When an underwater drone noses into a wall, its acrylic dome must not touch. This part protects one side of a dome, with 40 a year needed. Measured from the dome frame's front face and the dome's axis, the dome is 47 mm in radius and stands 47 mm out. The frame's edge lies 62 mm to the side, with a 1.5 mm chamfer, and has M4 threads at 57 mm, 12 mm above and below the axis. A 6 mm tie rod comes through 45 mm to the side and 46 mm below, and its nut may clamp the part. The part must clear the other washers on the frame: 9 mm ones 46.8 mm to the side, 27 mm above and below the axis, and a 12 mm one 54 mm to the side and 35 mm above. Full thrust presses each guard with about 120 N, in fresh or sea water.

A single bend gives a foot on the frame and a wing beside the dome, so I laser-cut 3 mm 5052-H32, fold it and powder-coat it. This alloy takes the 3 mm inside radius without cracking.

The wing's inner face stands 73 mm from the axis, 26 mm clear of the dome. Its rounded nose reaches about 57 mm out, so a flat wall stops 10 mm short of the acrylic.

The foot overhangs the frame's chamfered edge by about 14 mm to the wing's middle. Over its 85 mm height, 120 N gives 120 × 14 / 128 = 13 MPa.

Two 4.5 mm holes take the frame's screws. A tab, left bare, reaches inward under the tie rod's nut for a third fixing and stays outside the dome. The wing has five slots and a 5 mm hole.

CAD program (CadQuery, mm):

```python
"""Left guard. Stands on the dome frame's face, on its +x side."""

import cadquery as cq

SIDES = (-1, 1)
CLEAR = {2: 2.4, 3: 3.4, 4: 4.5, 5: 5.5, 6: 6.6, 10: 10.5}

RODS = [(s * y, z) for y, z in ((54, 35), (45, -46)) for s in SIDES]
GUARD_SCREWS = [(57, -12), (57, 12)]
GUARD_T, GUARD_Y, GUARD_FOOT_Y, GUARD_TOP, GUARD_BOTTOM = 3, 76, 52, 27, -58
GUARD_NOSE = [(48, GUARD_TOP, 6), (59, 2, 45), (51, -35, 45), (13, GUARD_BOTTOM, 20)]  # out from the frame, up
GUARD_EYE = (49, 0, 5)
GUARD_TAB = [(37, GUARD_BOTTOM, 6), (GUARD_FOOT_Y, GUARD_BOTTOM, 0), (GUARD_FOOT_Y, -37, 0), (37, -37, 8)]  # lies bare under the lower tie rod's nut
GUARD_SLOTS, GUARD_SLOT = [(28, 18 - 11 * i) for i in range(5)], (23, 6.5)


def guard_side():
    nose = [(u, v) for u, v, _ in reversed(GUARD_NOSE)]
    side = (
        cq.Workplane("ZY")
        .polyline([(0, GUARD_BOTTOM), *nose, (0, GUARD_TOP)])
        .close()
        .extrude(-GUARD_Y)
    )
    for u, v, r in GUARD_NOSE:
        corner = cq.selectors.NearestToPointSelector((GUARD_Y / 2, v, u))
        side = side.edges("|X").edges(corner).fillet(r)
    slots = (
        cq.Workplane("ZY")
        .pushPoints(GUARD_SLOTS)
        .rect(*GUARD_SLOT)
        .extrude(-GUARD_Y)
        .edges("|X")
        .fillet(2)
    )
    eye = cq.Workplane("ZY").center(*GUARD_EYE[:2]).circle(GUARD_EYE[2] / 2).extrude(-GUARD_Y)
    return side.cut(slots).cut(eye)


t = GUARD_T
guard = (
    cq.Workplane("XZ", origin=(0, GUARD_TOP, 0))
    .moveTo(GUARD_FOOT_Y, 0)
    .lineTo(GUARD_Y - 2 * t, 0)
    .tangentArcPoint((GUARD_Y, 2 * t), relative=False)
    .lineTo(GUARD_Y, 70)
    .lineTo(GUARD_Y - t, 70)
    .lineTo(GUARD_Y - t, 2 * t)
    .tangentArcPoint((GUARD_Y - 2 * t, t), relative=False)
    .lineTo(GUARD_FOOT_Y, t)
    .close()
    .extrude(GUARD_TOP - GUARD_BOTTOM)
    .intersect(guard_side())
)

tab = cq.Workplane("XY").polyline([(x, y) for x, y, _ in GUARD_TAB]).close().extrude(t)
for x, y, r in GUARD_TAB:
    if r:
        tab = tab.edges("|Z").edges(cq.selectors.NearestToPointSelector((x, y, t / 2))).fillet(r)

screw_holes = cq.Workplane("XY").pushPoints(GUARD_SCREWS).circle(CLEAR[4] / 2).extrude(t)
rod_hole = cq.Workplane("XY").pushPoints([RODS[-1]]).circle(CLEAR[6] / 2).extrude(t)

result = guard.union(tab).cut(screw_holes).cut(rod_hole)
```
